- A lid over two spray valves on a small platform that a robot arm moves at up to 2 m/s.
- Datum: the platform's top face, z = 0, and its centre.
- Platform: a disc 114 mm across, with an 88 mm pocket, 7 mm deep and without a drain, and three 3.2 mm holes on a 49 mm radius at 60, 180 and 300 degrees. The plate is 10 mm thick; screws come from below.
- Valves: 22 mm thick, at x = 0, y = ±16. Their hose stubs reach z = 37.
- From above come two 4 mm hoses at x = 0, y = ±16, and two 3 mm leads at x = −13, y = ±16.
- Spray mist, splashes and crop leaves.
- Every gram loads the arm's motors.
- 24 a year.

At 24 a year and with mass counting, I print a thin shell in PA12 powder. It has a 2 mm wall, 114 mm across at the foot to match the disc and 58 mm high. Inside, 19 mm remain above the hose stubs, so a hose can be pushed on straight.

The side leans in by 8 mm and turns into the top with a 36 mm radius. Leaves slide off it and drops run down.

Three bosses, 10 mm thick and 16 mm high, stand on the disc's rim outside the pocket and merge with the wall from about 7 mm up, which stiffens both. Their 2.3 mm holes are 13 mm deep for 2.9 mm tapping screws, so no inserts are needed.

Four 6 mm holes in the top sit straight above the stubs and sockets. They pass the lines loosely and don't seal, so the valves under them must bear some damp. The water that gets in runs down into the platform's pocket. Without a drain it can stand there 7 mm deep, which is 37 g round the feet of the valves, and nothing in the dome can let it out. So I ask the platform's designer for a 6 mm drain hole through the pocket's floor, at x = 30, y = 0, which is 20 mm clear of both valves. The dome has no boss over it and stays as it is.

CAD program (build123d, mm):

```python
"""Valve dome."""

import math
from build123d import *

PLATFORM_D = 114
DOME_H, DOME_WALL, DOME_SCREW_R, DOME_HOLE, VALVE_Y, VALVE_SOCKET_X = 58, 2, 49, 6, 16, -13


def sin(angle):
    return math.sin(math.radians(angle))


def cos(angle):
    return math.cos(math.radians(angle))


def tan(angle):
    return math.tan(math.radians(angle))


def polar(radius, count, start=0):
    return [(radius * cos(start + 360 * k / count), radius * sin(start + 360 * k / count)) for k in range(count)]


def outline(points, plane=Plane.XY):
    """A face through corners (x, y) or (x, y, radius)."""
    at, edges, ends = [Vector(*p[:2]) for p in points], [], []
    for k, p in enumerate(points):
        back, on = (at[k - 1] - at[k]).normalized(), (at[(k + 1) % len(at)] - at[k]).normalized()
        radius, half = p[2] if len(p) > 2 else 0, back.get_angle(on) / 2
        ends.append((at[k] + back * radius / tan(half), at[k] + on * radius / tan(half)))
        if radius:
            edges.append(Edge.make_three_point_arc(ends[k][0], at[k] + (back + on).normalized() * (radius / sin(half) - radius), ends[k][1]))
    edges += [Edge.make_line(ends[k - 1][1], ends[k][0]) for k in range(len(at)) if (ends[k - 1][1] - ends[k][0]).length > 1e-6]
    face = Face(Wire(edges))
    return plane * (face if face.normal_at().Z > 0 else -face)


def spun(half):
    """A solid of revolution about z from its half section (radius, z)."""
    return Solid.revolve(outline(half, Plane.XZ), 360, Axis.Z)


def barrel(d, z0, z1, at=(0, 0), mode=Mode.ADD):
    with Locations((*at, (z0 + z1) / 2)):
        Cylinder(d / 2, abs(z1 - z0), mode=mode)


DOME_SCREWS = polar(DOME_SCREW_R, 3, 60)
DOME_HOLES = [(x, side * VALVE_Y) for x in (0, VALVE_SOCKET_X) for side in (-1, 1)]  # hoses and leads

def crown(inset):
    return spun([(0, 0), (PLATFORM_D / 2 - inset, 0), (PLATFORM_D / 2 - 8 - inset, DOME_H - inset, 36 - inset), (0, DOME_H - inset)])

with BuildPart() as dome:
    add(crown(0))
    add(crown(DOME_WALL), mode=Mode.SUBTRACT)
    for p in DOME_SCREWS:
        barrel(10, 0, 16, p)
        barrel(2.3, 0, 13, p, Mode.SUBTRACT)
    for p in DOME_HOLES:
        barrel(DOME_HOLE, DOME_H / 2, DOME_H, p, Mode.SUBTRACT)

result = dome.part
```
